Inside a surge arrester, one conductor joins the upper wire terminal to the socket of the plug. Please design it, for 40,000 units a year.

Measure from the terminal screw's vertical axis, forwards to the plug, and from the bar's top face.
- A saddle stands on that face on two feet, each 1.6 mm long and 9 mm wide, 8.8 mm apart astride the axis.
- A steel cage, 12 mm long and 10 mm wide inside, surrounds the bar and squeezes the wire against its underside with 4.5 kN.
- A contact fork, 8 mm wide and 6.3 mm high, needs an upright face 12.7 mm forward. Its centre is 9.1 mm down and 1.75 mm to one side.
- The housing is 14.5 mm wide inside. A wall 6.3 to 7.5 mm forward has a slot 2.6 mm high. A rib 10.4 mm forward backs the fork against the plug's push.
- The other pole begins 22.7 mm down.

Surges reach 12.5 kA (10/350 µs), or 39,000 A²s. Strip is limited to 2 mm.

The terminal face is level and the fork's face upright, so the bar is an L pressed from 2 mm beryllium copper strip, age-hardened and then tinned. The inside bend radius is 2 mm, one thickness.

- **Tongue:** inside the cage it is 9 mm wide, which leaves 0.5 mm on each side. That is the narrowest section, 18 mm². A surge warms it by 39,000 × 7.8e-8 / ((18e-6)² × 3.5e6) = 2.7 K, so a better conductor would gain little.
- **Shoulders:** the bar widens to 14 mm from 6.3 mm forward, just clear of the cage.
- **Leg:** its rear face stands 0.3 mm from the rib, which takes the push of the plug. It ends 15.5 mm down, below the fork and 7.2 mm from the other pole.

The tongue is the weak spot. Between the saddle's feet the bending stress is about 4,500 × 8.8 / 8 / (9 × 2² / 6) = 825 MPa, nearly twice the 435 MPa or so at which hard brass yields: a brass bar would bow. The strip is therefore quarter-hard beryllium copper C17200, bent first and then age-hardened to yield above 1,000 MPa, about 1.2 times the stress. Welding it needs fume extraction, as beryllium is toxic. The bar still needs a torque test.

CAD program (OpenSCAD, mm):

```openscad
// Upper bar. The origin is on the screw's axis at mid-thickness, 1 mm below the top face; +x runs forwards to the plug, +z up.
// Quarter-hard beryllium copper C17200: bend, age-harden, then tin.

$fn = 96;

HEIGHT = 77.1;
SLOT_PLAY = 0.3;                // at the housing's open face; the draft leaves about 0.17 at its far wall
PLUG_Z = 36;
STEP_Z = 43.6;
TERMINALS = [[12.5, STEP_Z], [32.5, HEIGHT]];
HEAD_H = 3.4;
ROOF_T = 2.2;                   // keeps a fingertip off the live screw head
LUG_GAP = 2;
SADDLE_T = 1.6;
BAR_T = 2;
BAR_R = 2;
BAR_W = 14;
TONGUE_W = 9;
CAGE_T = 2;
CAGE_L = 12;
CAGE_OPEN = 8.4;
CAGE_LAP = 0.05;
SADDLE_Z = -ROOF_T - 0.1 - HEAD_H - LUG_GAP;
CAGE_STROKE = CAGE_OPEN - 0.1;
CAGE_H = CAGE_OPEN + BAR_T + 0.2;
CAGE_Z = SADDLE_Z - SADDLE_T - 0.15 - CAGE_STROKE - CAGE_H - 3 * CAGE_T - CAGE_LAP;
BAR_Z = CAGE_Z + CAGE_T + CAGE_OPEN + BAR_T / 2;
POCKET_X = CAGE_L / 2 + SLOT_PLAY;
LEG_X = 44.2;
LEG_END = 3.6;

tier = 1;

function arc(c, r, a0, a1, n = $fn / 4) =
    [for (i = [0:n]) let (a = a0 + (a1 - a0) * i / n) c + r * [cos(a), sin(a)]];

// Section of a strip bent down at a right angle, from the corners of its middle line.
module strip(points, t, r) {
    start = points[0];
    corner = points[1];
    end = points[2];
    c = corner - (r + t / 2) * [1, 1];
    polygon(concat(
        [start + [0, -t / 2], start + [0, t / 2]],
        arc(c, r + t, 90, 0),
        [end + [t / 2, 0], end - [t / 2, 0]],
        arc(c, r, 0, 90)
    ));
}

function bar_line(tier) =
    let (x = TERMINALS[tier][0], z = TERMINALS[tier][1])
    [
        [-CAGE_L / 2, 0],
        [LEG_X - x, 0],
        [LEG_X - x, PLUG_Z + (tier == 1 ? LEG_END : -LEG_END) - z - BAR_Z]
    ];

module bar() {
    difference() {
        rotate([90, 0, 0])
            linear_extrude(BAR_W, center = true)
                strip(bar_line(tier), BAR_T, BAR_R);
        for (s = [0, 1])
            mirror([0, s, 0])
                translate([-CAGE_L, TONGUE_W / 2, -BAR_T])
                    cube([CAGE_L + POCKET_X, BAR_W - TONGUE_W / 2, 2 * BAR_T]);
    }
}

bar();
```
